Please design the wrapper round our snow blower's auger: top, back and lower edge in one. All positions are from the auger's axis, x forward, z up. The ground is about 121 mm below, and the housing rides nose up by 4°.

The auger is 220 mm across. Side plates close the ends, 676 mm apart. In the middle an upright duct, 100 mm wide outside, takes the snow away; its back wall starts at x = -115, z = 60 and it reaches forward to x = -18. The front edge of the chute's level plate rests on top at x = 19, z = 118. Below, a scraper is held by five M6 studs, 150 mm apart, through a face sloping 41° down toward the front; the studs leave that face at x = -66, z = -99. Lifting arms at y = ±152 and ±188, the lift's lugs at ±13.5 and a motor shelf at -250 join the back.

It must take in 150 mm of snow and pass on a 1,500 N push at the scraper. 120 a year.

The snow should be carried round the back and up, so the lower back follows the auger at 115 mm radius, 5 mm outside its tips. At this volume one laser-cut blank of 3 mm S235 does it, with two folds and one large bend that is rolled or made in small steps.

The curve runs out into a 27 mm flat at 41°, so the scraper lies on a plane face. Its five 6 mm holes take studs whose heads lie flush inside, where nothing may catch the snow.

The top is flat at z = 118 to support the chute's plate and meets the back in a 30 mm inside radius. The duct's opening, 100.3 mm wide, is cut through top and back from z = 60 upward. Snow then leaves along an unbroken back wall.

At the front, a 43 mm lip is folded down at 59°. It stiffens the long free edge and still leaves the mouth open to about 207 mm above the ground.

The model, in FreeCAD:

```python
"""Housing shell."""

import math
import FreeCAD as App
import Part
from FreeCAD import Vector

HEAD_Y = 338
SLOT_ANGLE = 41
SHELL_R, SHELL_T, SHELL_CORNER_R, SHELL_BROW, SHELL_LIP, LIP_ANGLE, SHELL_SILL = 115, 3, 30, 80, 43, 59, 27
SHELL_OUT = SHELL_R + SHELL_T
SILL = App.Placement(Vector(0, 0, 0), App.Rotation(Vector(0, 1, 0), SLOT_ANGLE)) * App.Placement(Vector(0, 0, -SHELL_R), App.Rotation())  # the flat at the shell's lower edge
SCRAPER_BOLT_X = 15
SCRAPER_BOLT_STEP = 150
SCRAPER_BOLTS = 5
SCRAPER_YS = [(k - (SCRAPER_BOLTS - 1) / 2) * SCRAPER_BOLT_STEP for k in range(SCRAPER_BOLTS)]
THROAT_W, THROAT_BOTTOM, THROAT_FRONT = 100, 60, -16


def polar(radius, degrees):
    return Vector(radius * math.cos(math.radians(degrees)), radius * math.sin(math.radians(degrees)), 0)


def beside(points, distance):
    """The line through points, moved to its left."""
    lefts = [Vector(a.y - b.y, b.x - a.x, 0).normalize() for a, b in zip(points, points[1:])]
    return [p + (a + b) * (distance / (1 + a.dot(b))) for p, a, b in zip(points, lefts[:1] + lefts, lefts + lefts[-1:])]


def folded(points, thickness, *radii):
    """Section of a sheet that lies to the left of the line through points and bends that way, with these inside radii at its corners."""
    inside = beside(points, thickness)
    sides = []
    for line, extra in ((points, thickness), (inside, 0)):
        edges = []
        last = line[0]
        for a, corner, b, radius in zip(line, line[1:], line[2:], radii):
            before, after = (corner - a).normalize(), (b - corner).normalize()
            half = before.getAngle(after) / 2
            r = radius + extra
            reach = r * math.tan(half)
            start, end = corner - before * reach, corner + after * reach
            middle = corner + (after - before).normalize() * (r / math.cos(half) - r)
            edges.append(Part.LineSegment(last, start).toShape())
            edges.append(Part.Arc(start, middle, end).toShape())
            last = end
        edges.append(Part.LineSegment(last, line[-1]).toShape())
        sides.append(edges)
    first_end = Part.LineSegment(inside[0], points[0]).toShape()
    last_end = Part.LineSegment(points[-1], inside[-1]).toShape()
    return Part.Face(Part.Wire(sides[0] + [last_end] + sides[1][::-1] + [first_end]))


wrap = 90 - SLOT_ANGLE
corner = Vector(-SHELL_OUT, -SHELL_OUT * math.tan(math.radians(wrap / 2)), 0)
brow = Vector(SHELL_BROW, SHELL_OUT, 0)
line = [brow + polar(SHELL_LIP, -LIP_ANGLE), brow, Vector(-SHELL_OUT, SHELL_OUT, 0), corner, corner + polar(SHELL_SILL - corner.y, -SLOT_ANGLE)]

section = folded(line, SHELL_T, SHELL_T, SHELL_CORNER_R, SHELL_R)
section.rotate(Vector(0, 0, 0), Vector(1, 0, 0), 90)
section.translate(Vector(0, HEAD_Y, 0))
shell = section.extrude(Vector(0, -2 * HEAD_Y, 0))

throat_y = THROAT_W + 0.3
throat = Part.makeBox(SHELL_OUT, throat_y, SHELL_OUT, Vector(THROAT_FRONT - SHELL_OUT, -throat_y / 2, THROAT_BOTTOM))
shell = shell.cut(throat)

for y in SCRAPER_YS:
    hole = Part.makeCylinder(6 / 2, SHELL_T, Vector(SCRAPER_BOLT_X, y, -SHELL_T))  # for studs that lie flush inside
    shell = shell.cut(hole.transformed(SILL.toMatrix()))

result = shell
Part.show(result)
```
